The heel cushion of a left artificial foot takes the shock of every step: 1,200 N, with 8 to 12 mm of give. It is glued in, and 1,500 are needed a year.

From the ankle bolt's axis in the ankle top:
- Above: keel (back edge 45 mm behind) and foot body end on a plane falling forwards at 33°, through a point 60 mm behind and 3.5 mm down, as far as 33 mm ahead.
- In front: the foot body again, on an upright face there, 4.4 mm high.
- Below: the sole, on a joint 67 mm down that curves down slightly over its front 16 mm.
- Outside: flush with the foot's skin.
- Round the bolt, the keel has a recess 35 mm across. In it a loose washer, 30 mm across and 2.5 mm thick, sits against a face 30 mm down. The washer must stay there when the bolt is out.
- The bolt's head (16 mm) and a 23 mm spring washer go in from below, and a soft plug then closes the way.

Expect sweat and rain.

The cushion has to be softer than the foot round it, yet spring back for years. I pour microcellular polyurethane at 0.35 g/cm³ and Shore A 55, with a modulus near 4 MPa. A heel strike on a patch of 40 by 40 mm makes 0.75 MPa, or 19 % strain. Over the 54 mm of foam under the keel's back edge that is about 10 mm.

The wedge is thickest at the back, where the heel lands, and thins towards the arch, so the foot firms up as the load rolls forwards.

On top, a 35 mm boss fills the keel's recess up to the washer's underside. The hole through it is 25 mm: the spring washer and bolt pass, but the 30 mm washer is caught by its rim. So the bolt can be changed without losing the washer inside the foot. An oval 0.5 mm deep on the back of the heel is where the mould's vent is dressed off.

CAD program (CadQuery, mm):

```python
"""Heel wedge."""

from math import atan, hypot, radians, sqrt, tan
import cadquery as cq

RIBS = [
    [(3, 63, -78), (3, 74, -70), (2, 79, -58), (1, 78, -42), (-1, 73, -26), (-2, 69, -14), (-2, 65, -6), (-2, 62, 0)],  # back of the heel
    [(-12, 54, -78), (-21, 63, -70), (-24, 68, -58), (-25, 67, -42), (-23, 63, -26), (-20, 59, -14), (-18, 54, -6), (-17, 52, 0)],
    [(-21, 29, -79), (-33, 32, -70), (-35, 34, -58), (-35, 35, -42), (-34, 34, -26), (-32, 32, -15), (-31, 30, -6), (-30, 29, 0)],
    [(-18, -11, -77), (-30, -10, -68), (-33, -7, -57), (-36, -3, -42), (-37, 0, -28), (-38, 2, -16), (-39, 3, -7), (-39, 3, 0)],  # inner ankle
    [(-18, -56, -82), (-30, -53, -72), (-36, -50, -63), (-39, -45, -48), (-39, -38, -33), (-37, -30, -20), (-36, -23, -8), (-35, -21, 0)],  # arch
    [(-38, -102, -104), (-50, -100, -96), (-49, -105, -80), (-44, -93, -60), (-37, -76, -42), (-34, -56, -25), (-31, -42, -10), (-30, -36, 0)],  # ball
    [(-37, -163, -96), (-46, -164, -89), (-43, -168, -74), (-37, -148, -67), (-31, -116, -56), (-27, -80, -34), (-25, -54, -11), (-24, -45, 0)],
    [(-32, -210, -90), (-40, -217, -83), (-34, -217, -62), (-26, -185, -66), (-25, -139, -62), (-21, -96, -39), (-18, -62, -10), (-17, -53, 0)],  # big toe
    [(-10, -208, -90), (-10, -219, -82), (-9, -218, -65), (-11, -188, -67), (-15, -143, -62), (-14, -99, -40), (-12, -67, -10), (-10, -59, 0)],  # first toe gap
    [(8, -206, -91), (10, -216, -83), (9, -214, -68), (7, -187, -69), (0, -142, -63), (-4, -99, -41), (-4, -69, -10), (-3, -61, 0)],
    [(19, -195, -93), (24, -202, -84), (23, -201, -70), (22, -177, -70), (15, -138, -65), (8, -96, -42), (4, -64, -11), (4, -58, 0)],
    [(30, -178, -95), (36, -183, -87), (36, -179, -74), (36, -162, -74), (31, -130, -68), (22, -90, -44), (14, -57, -11), (12, -51, 0)],  # last toe gap
    [(41, -160, -97), (51, -162, -89), (49, -161, -75), (46, -143, -74), (41, -115, -69), (31, -79, -46), (22, -49, -11), (19, -42, 0)],  # little toe
    [(43, -116, -103), (53, -115, -96), (50, -112, -79), (45, -98, -68), (40, -78, -55), (34, -56, -35), (28, -36, -10), (27, -31, 0)],
    [(33, -58, -85), (44, -57, -77), (41, -55, -66), (39, -47, -53), (37, -38, -40), (35, -28, -24), (34, -19, -8), (34, -17, 0)],
    [(27, -3, -76), (39, -3, -67), (39, -2, -57), (39, -1, -43), (37, 1, -29), (36, 2, -17), (36, 2, -7), (37, 2, 0)],  # outer ankle
    [(25, 36, -78), (36, 38, -70), (38, 38, -58), (37, 37, -42), (34, 35, -27), (30, 33, -15), (28, 30, -6), (28, 29, 0)],
    [(17, 58, -78), (25, 66, -70), (26, 70, -58), (26, 68, -42), (21, 64, -26), (17, 60, -14), (14, 55, -6), (13, 52, 0)],
]
RIM_LEVEL = len(RIBS[0]) - 1
TOE_GAPS = {8: 6, 9: 6, 10: 6, 11: 5}  # the rib that a gap follows: its depth
GAP_REACH = 7.5  # the toes round off over this width beside a gap
GAP_RUN = [(0.4, 0), (1.2, 0.25), (1.6, 0.7), (2.1, 0.9), (2.9, 1), (3.1, 0.85), (3.3, 0.4), (3.5, 0)]  # level along the rib, share of the depth
SEAM = [(-230, -76.5), (-108, -91), (-33, -67), (90, -67)]  # y, z of the sole's seam: toe, ball, arch, heel
ARCH_R = 100
WEDGE_TOP, WEDGE_SLOPE = (60, -3.5), 33  # the heel wedge's seam: y, z at the back, and its angle
VENT_AT, VENT_SIZE, VENT_DEPTH = (3.5, -56.5), (25, 18), 0.5  # x, z of the oval where the mould's vent is dressed off the heel
REACH = 70  # half the width of the block that the skin divides
STRIP_T = 3
BOLT_SEAT = -30
WASHER_T = 2.5
RECESS_D = 35
ACCESS_D = 25
ARCH_SLOPE = (SEAM[2][1] - SEAM[1][1]) / (SEAM[2][0] - SEAM[1][0])  # the straight of the seam, from ball to arch


def blend(points, t, closed=False):
    """The place t on the cubic B-spline that the points steer; an open one ends on its first and last point."""
    if closed:
        k, padded = int(t), [points[-1], *points, *points[:2]]
    else:
        k, padded = min(int(t), len(points) - 2), [points[0] * 2 - points[1], *points, points[-1] * 2 - points[-2]]
    f = t - k
    weights = ((1 - f) ** 3, 3 * f**3 - 6 * f**2 + 4, -3 * f**3 + 3 * f**2 + 3 * f + 1, f**3)
    return sum((p * (w / 6) for p, w in zip(padded[k:], weights)), cq.Vector())


def outline(level, stations):
    """Points of the plain last's outline at one level of its ribs."""
    ring = [blend([cq.Vector(p) for p in rib], level) for rib in RIBS]
    return [blend(ring, u, closed=True) for u in stations]


def gap_share(level):
    for (a, low), (b, high) in zip(GAP_RUN, GAP_RUN[1:]):
        if a <= level < b:
            return low + (high - low) * (level - a) / (b - a)
    return 0


def skin():
    """One loft through the last's outlines, with the gaps between the toes sunk into them."""
    beside_gaps = [gap + side * step for gap in TOE_GAPS for side in (-1, 1) for step in (0.04, 0.09, 0.16)]
    stations = sorted([k / 4 for k in range(4 * len(RIBS))] + beside_gaps + [0.12 + rib + k / 4 for rib in (7, 11) for k in (1, 2)])
    wires = []
    for level in (0.1 + k / 5 for k in range(5 * RIM_LEVEL + 1)):
        ring, above, points = outline(level, stations), outline(level + 0.01, stations), []
        for k, p in enumerate(ring):
            outward = (ring[(k + 1) % len(ring)] - ring[k - 1]).cross(above[k] - p).normalized()
            away = {gap: hypot((p - ring[stations.index(gap)]).Length, 0.5) - 0.5 for gap in TOE_GAPS}
            sunk = sum(depth * max(1 - away[gap] / GAP_REACH, 0) ** 2.5 for gap, depth in TOE_GAPS.items())
            points.append(p - outward * (gap_share(level) * sunk))
        edge = cq.Edge.makeSpline(points, periodic=True, parameters=[*stations, len(RIBS)])
        wires.append(cq.Wire.assembleEdges([edge]))
    # the side wall alone, which has both rims and a seam for edges
    return max(cq.Solid.makeLoft(wires).Faces(), key=lambda f: len(f.Edges()))


def wedge_z(y):
    return WEDGE_TOP[1] + (y - WEDGE_TOP[0]) * tan(radians(WEDGE_SLOPE))


def strip_z(y):
    """Height of the strip's upper face, parallel to the straight of the seam."""
    return SEAM[2][1] + (y - SEAM[2][0]) * ARCH_SLOPE + STRIP_T * hypot(1, ARCH_SLOPE)


# the wedge runs out where its slope meets the strip
WEDGE_NOSE = (strip_z(0) - wedge_z(0)) / (tan(radians(WEDGE_SLOPE)) - ARCH_SLOPE)


def wedge_room():
    """All that lies between the sole's seam and the wedge's slope, behind the nose."""
    back, sole = SEAM[-1]
    arch_end = SEAM[2][0] + ARCH_R * tan(atan(ARCH_SLOPE) / 2)
    nose_z = sole - ARCH_R + sqrt(ARCH_R**2 - (WEDGE_NOSE - arch_end) ** 2)
    return (
        cq.Workplane("YZ")
        .moveTo(back, sole)
        .lineTo(arch_end, sole)
        .tangentArcPoint((WEDGE_NOSE, nose_z), relative=False)
        .lineTo(WEDGE_NOSE, wedge_z(WEDGE_NOSE))
        .lineTo(back, wedge_z(back))
        .close()
        .extrude(REACH, both=True)
    )


def inside_skin(block):
    """The part of a block that lies inside the foot's skin."""
    return min(block.val().split(skin()).Solids(), key=lambda s: s.BoundingBox().xlen)


def wedge_blank():
    heel = cq.Workplane(obj=inside_skin(wedge_room()))
    vent = (
        cq.Workplane("XZ")
        .center(*VENT_AT)
        .ellipse(VENT_SIZE[0] / 2, VENT_SIZE[1] / 2)
        .extrude(-SEAM[-1][0])
        .cut(heel.translate((0, -VENT_DEPTH, 0)))
    )
    # a boss fills the keel's recess and keeps the washer on its seat
    boss = (
        cq.Workplane("XY")
        .workplane(offset=BOLT_SEAT - WASHER_T)
        .circle(RECESS_D / 2)
        .extrude(wedge_z(-RECESS_D / 2) - 1 - BOLT_SEAT + WASHER_T)
    )
    return heel.cut(vent).union(boss)


result = wedge_blank().cut(cq.Workplane("XY").circle(ACCESS_D / 2).extrude(-120))
```
